The upper end of a knee damper's rod hangs on a cross pin in the knee of a prosthetic leg. This part joins rod and pin. Datum: pin axis; z up along the rod, y forward; mm.

- Rod: 8 diameter, end face at z -17, tapped M5, 10 deep.
- Pin bush: 10 outside, 8 long, pressed in here.
- It works in a slot 9 wide, and turns there through about 145°.
- The slot's floor lies 8.5 ahead of the pin and ends 14 below it, measured in the knee. With the knee overstretched the rod leans 14.6° toward it.
- Load along the rod: 9.5 kN push, 0.9 kN pull.
- It must be tightened with a spanner.
- Outdoor use. 300 a year.

A 9.5 kN push through an eye that must fit a 9 mm slot needs strong steel: 42CrMo4, bought quenched and tempered, turned and then milled to an 8 mm thick eye. This steel rusts outdoors, so the part is nickel-plated.

The eye is 13 mm across, leaving 2 mm to the slot's floor and a 1.5 mm wall round the bush. The wall only sees the pull: 900 N / 24 mm² = 38 MPa.

The shank is 8.5 mm in diameter. At a 14.6° lean it passes the floor's lower edge with about 0.45 mm to spare. The neck is hollowed at the front, and this is the weakest section: 6.8 × 8 mm, with its middle 1.4 mm off the rod's line. Push and bending add up to 175 + 220, about 400 MPa.

The 8 mm M5 stud has a relief at its root, so the shoulder seats on the rod and takes the push. Two flats, 7 mm across, take the spanner.

The part in build123d (millimetres):

```python
"""Rod end."""

from math import acos, atan2, cos, degrees, hypot, radians, sin, sqrt
from build123d import *

LEAD_IN = 0.5
BREAK = 0.3
BUSH_D = 10
ROD_END_L = 17
ROD_END_D = 8.5
STUD_L = 8
EYE_D = 13
EYE_W = 8
CROOK_Z = -10
CROOK_R = 2.3
FLATS = 7
FLAT_ZS = (-15.5, -11.5)


def outline(points, plane=Plane.XY):
    """A face through (u, v) points. A third value is the radius of the arc that ends there, positive if it turns left."""
    edges = []
    for a, b in zip([points[-1], *points], points):
        p, q = Vector(*a[:2]), Vector(*b[:2])
        if len(b) > 2:
            rise = b[2] - (1 if b[2] > 0 else -1) * sqrt(max(b[2] ** 2 - (q - p).length ** 2 / 4, 0))
            edges.append(Edge.make_three_point_arc(p, (p + q) / 2 + (q - p).normalized().cross(Vector(0, 0, 1)) * rise, q))
        elif (q - p).length > 1e-6:
            edges.append(Edge.make_line(p, q))
    return plane * Face(Wire(edges))


def half_section(points):
    """The (radius, z) section of a turned piece."""
    return outline(points, Plane.XZ)


def side_view(points, x=0.0):
    """An outline in (y, z) on the plane at x."""
    return outline(points, Plane.YZ.offset(x))


def polar(centre, radius, angle):
    return centre[0] + radius * cos(radians(angle)), centre[1] + radius * sin(radians(angle))


def tangent(a, ra, b, rb):
    """The angle at which a line touches two circles, going anticlockwise round both from a to b."""
    return degrees(atan2(b[1] - a[1], b[0] - a[0]) - acos((ra - rb) / hypot(b[0] - a[0], b[1] - a[1])))


def peg(d, start, end):
    """A round bar between two points."""
    way = Vector(end) - Vector(start)
    return Solid.make_cylinder(d / 2, way.length, Plane(start, z_dir=way))


def ring(d, bore, z, width):
    """A plain ring about the z axis, with its middle at z."""
    return Solid.revolve(half_section([(bore / 2, z - width / 2), (d / 2, z - width / 2), (d / 2, z + width / 2), (bore / 2, z + width / 2)]), 360, Axis.Z)


def lead_in(d, at, way, size=LEAD_IN):
    """The chamfer at the mouth of a bore."""
    return Plane(at, z_dir=way) * Solid.revolve(half_section([(0, 0), (d / 2 + size, 0), (d / 2 - size, 2 * size), (0, 2 * size)]), 360, Axis.Z)


FAR = 60
STUD = [(1.9, -ROD_END_L - STUD_L), (2.5, 0.6 - ROD_END_L - STUD_L), (2.5, -ROD_END_L)]
SHANK = [(ROD_END_D / 2 - BREAK, -ROD_END_L), (ROD_END_D / 2, BREAK - ROD_END_L), (ROD_END_D / 2, CROOK_Z)]
STUD_RELIEF = (3.9, -ROD_END_L - 0.75, 1.5)
_crook = (sqrt((EYE_D / 2 + CROOK_R) ** 2 - (CROOK_Z + CROOK_R) ** 2), CROOK_Z + CROOK_R)
_nape = tangent((0, 0), EYE_D / 2, (-ROD_END_D / 2, CROOK_Z), 0)
EYE = [(_crook[0], CROOK_Z), (*polar((0, 0), EYE_D / 2, degrees(atan2(_crook[1], _crook[0]))), -CROOK_R), (*polar((0, 0), EYE_D / 2, 60), EYE_D / 2), (*polar((0, 0), EYE_D / 2, _nape), EYE_D / 2), (-ROD_END_D / 2, CROOK_Z)]

with BuildPart() as p:
    revolve(half_section([(0, STUD[0][1]), *STUD, *SHANK, (0, CROOK_Z)]), Axis.Z)
    add(ring(5, *STUD_RELIEF), mode=Mode.SUBTRACT)
    extrude(side_view(EYE), EYE_W / 2, both=True)
    add([peg(BUSH_D, (-FAR, 0, 0), (FAR, 0, 0)), lead_in(BUSH_D, (EYE_W / 2, 0, 0), (-1, 0, 0), BREAK)], mode=Mode.SUBTRACT)
    with Locations(*((side * (FLATS + ROD_END_D) / 2, 0, sum(FLAT_ZS) / 2) for side in (1, -1))):       # spanner flats
        Box(ROD_END_D, ROD_END_D, FLAT_ZS[1] - FLAT_ZS[0], mode=Mode.SUBTRACT)

result = p.part
```
